Along the left foot of a slitting machine's stand, a rail ties the front leg to the rear rail; 40 a year are needed. With lengths from the front leg's rear face, the 40 mm square rear rail meets it at 90 degrees with its outer face at 750, a 40 mm square leg stands on that corner, and foot plates 12 thick are welded under both ends, with the M16 studs of the levelling feet at 13 and 697, 16 in from the rail's outer side. Each foot measures 135 from its sole to the stud's end, and must lift off the floor when the machine rolls on castors, which hold the plates' undersides at 108; on long moves forks under the rail lift half of 450 kg, 2.2 kN.

Rolling on castors decides the one special feature here. The foot plate's top is then 108 + 12 = 120 above the floor, but a foot is 135 long. If the studs stopped at the rail, the feet would still reach 15 below the wheels. So the lower wall has two 18 mm holes, which pass the M16 studs with 1 mm all round, and the hollow tube takes them in.

The rail is S235 square tube, 40 × 40 × 3, to match the rear rail and the leg. The front end is sawn square, as the front leg closes it. The rear end is mitred at 45 degrees, 750 long outside and 710 inside, so that the two rails close each other and no tube end stays open under the rear leg.

Even if the forks bore only at mid length, 2.2 kN × 0.75 m / 4 = 412 N m, which gives 85 MPa in a section of 4.86 cm³.

The part in CadQuery (millimetres):

```python
"""Mirrored side low rail.

The front leg's rear face is x = 355, and the rear rail's outer face x = -395.
The rail's outer side is y = -20, and z points up.
"""

import cadquery as cq

TUBE, TUBE_WALL, TUBE_R = 40, 3, 4
LEG_X, LEG_Y = 400, 375
INSIDE_Y = LEG_Y - TUBE / 2
OUTSIDE_Y = LEG_Y + TUBE / 2
FOOT = (404, 342)
# the feet's studs rise into the low rails
STUD_HOLES, STUD_WAY = [(-FOOT[1], LEG_X - FOOT[0]), (FOOT[1], LEG_X - FOOT[0])], 18


def bar(size, radius):
    """Along x, from the back end to the front leg."""
    return (
        cq.Workplane("YZ", origin=(-OUTSIDE_Y, 0, 0))
        .rect(size, size)
        .extrude(OUTSIDE_Y + INSIDE_Y)
        .edges("|X")
        .fillet(radius)
    )


def make_side_low_rail():
    """Square at the front leg, mitred at the back."""
    tube = bar(TUBE, TUBE_R).cut(bar(TUBE - 2 * TUBE_WALL, TUBE_R - TUBE_WALL))

    # the mitred end is longest at -y
    a, b = OUTSIDE_Y + TUBE / 2, OUTSIDE_Y - 1.5 * TUBE
    mitre = (
        cq.Workplane("XY")
        .polyline([(-a, -TUBE), (-b, TUBE), (-a, TUBE)])
        .close()
        .extrude(TUBE, both=True)
    )

    studs = (
        cq.Workplane("XY", origin=(0, 0, -TUBE / 2))
        .pushPoints(STUD_HOLES)
        .circle(STUD_WAY / 2)
        .extrude(TUBE / 2)
    )
    return tube.cut(mitre).cut(studs)


result = make_side_low_rail()
```
